- Seals a flat cover on the back of a robot forearm's head against coolant spray.
- Datum: the elbow axis, x along the forearm.
- Cover outline: a 63.4 mm radius about the datum, joined to a rectangle that ends at x = 116.4, y = ±50.4.
- Opening in the casting: a 57 mm radius joined to a rectangle ending at x = 110, y = ±44. Round each screw a boss of 6 mm radius stands into it.
- M4 screws at (-46.7, ±32.7), (14.8, ±55.1) and (109, ±44).
- On each screw a washer, 9 mm across and 1 mm thick, sets the gap between cover and casting.
- Fitters take the cover off to reach cable plugs, often overhead, and must not lose washers or seal.
- 300 a year.

The washers fix the gap at 1 mm, so the seal must be thicker than that and soft. Closed-cell foam of 1.5 mm is squeezed by a third; its closed cells do not soak up coolant. The screws can be tightened fully, because the washers take their force.

The outline follows the cover and the inside follows the casting's opening, which leaves a land 6.4 mm wide. At each screw an 8 mm hole takes the washer. It leaves 2.4 mm of foam outside and 2 mm inside, so the seal runs on both sides of every screw.

The foam is self-adhesive and stays on the cover. The washers are 9 mm across at most, and could drop out of 9 mm holes overhead. So the six holes are 1 mm smaller and the foam grips the washers, which are pressed in before it is stuck on. Then cover, seal and washers come off as one piece. A laser cuts the shape from sheet, so 300 a year need no cutting die.

CAD program (build123d, mm):

```python
"""Elbow gasket."""

import math
from build123d import *

FOAM, LIMITER = 1.5, 9  # the gaskets are squeezed to the thickness of the washers that lie in them
GRIP = 1  # the washers' holes are that much smaller, so that the foam holds them
WALL = 6
FORE_R = 65
FORE_HALF = 52
HEAD_END = 118
ADD, CUT = Mode.ADD, Mode.SUBTRACT


def polar(r, degrees):
    return r * math.cos(math.radians(degrees)), r * math.sin(math.radians(degrees))


def both_sides(points):
    return [(x, s * y) for x, y in points for s in (1, -1)]


def spun(profile):
    """The solid that a profile of (radius, z) gives about z."""
    return Solid.revolve(Face(Wire.make_polygon([(r, 0, z) for r, z in profile])), 360, Axis.Z)


def disc(d, z0, z1, at=((0, 0),), mode=ADD, bore=0):
    add([Pos(*p) * spun([(bore / 2, z0), (d / 2, z0), (d / 2, z1), (bore / 2, z1)]) for p in at], mode=mode)


def polygon(points, r=0):
    """An outline; r rounds all its corners, and a third number rounds that corner."""
    with BuildSketch(mode=Mode.PRIVATE) as s:
        Polygon(*[p[:2] for p in points], align=None)
        for p in points:
            if size := (p[2] if len(p) > 2 else r):
                fillet(s.vertices().sort_by_distance((*p[:2], 0))[0], size)
    face = s.face()
    return face if face.normal_at().Z > 0 else -face


def rectangle(x0, x1, y0, y1, r=0):
    return polygon([(x0, y0), (x1, y0), (x1, y1), (x0, y1)], r)


def round_face(r, x=0, y=0):
    return Pos(x, y) * Face(Wire.make_circle(r))


def merged(faces, less=(), r=0):
    """Outlines joined into one, less others; r rounds the corners that point out."""
    with BuildSketch(mode=Mode.PRIVATE) as s:
        add(faces)
        if less:
            add(less, mode=CUT)
    face = s.faces().sort_by(SortBy.AREA)[-1]
    if r:
        face = Face(face.outer_wire().offset_2d(-r).offset_2d(r))
    return face if face.normal_at().Z > 0 else -face


def prism(face, z0, z1, mode=ADD, plane=Plane.XY):
    extrude(plane.location * Pos(0, 0, z0) * face, z1 - z0, dir=plane.z_dir, mode=mode)


HEAD_POINTS = both_sides([polar(57, 145), polar(57, 75), (HEAD_END - 9, 44)])


def head_outline(inset=0):
    return merged([round_face(FORE_R - inset), rectangle(0, HEAD_END - inset, inset - FORE_HALF, FORE_HALF - inset, 4)])


def head_room():
    return merged([round_face(FORE_R - 8), rectangle(0, HEAD_END - 8, WALL + 2 - FORE_HALF, FORE_HALF - WALL - 2)],
                  [round_face(6, *p) for p in HEAD_POINTS], 4.5)


with BuildPart() as p:
    prism(head_outline(1.6), 0, FOAM)
    prism(head_room(), 0, FOAM, CUT)
    disc(LIMITER - GRIP, 0, FOAM, HEAD_POINTS, CUT)

result = p.part
```
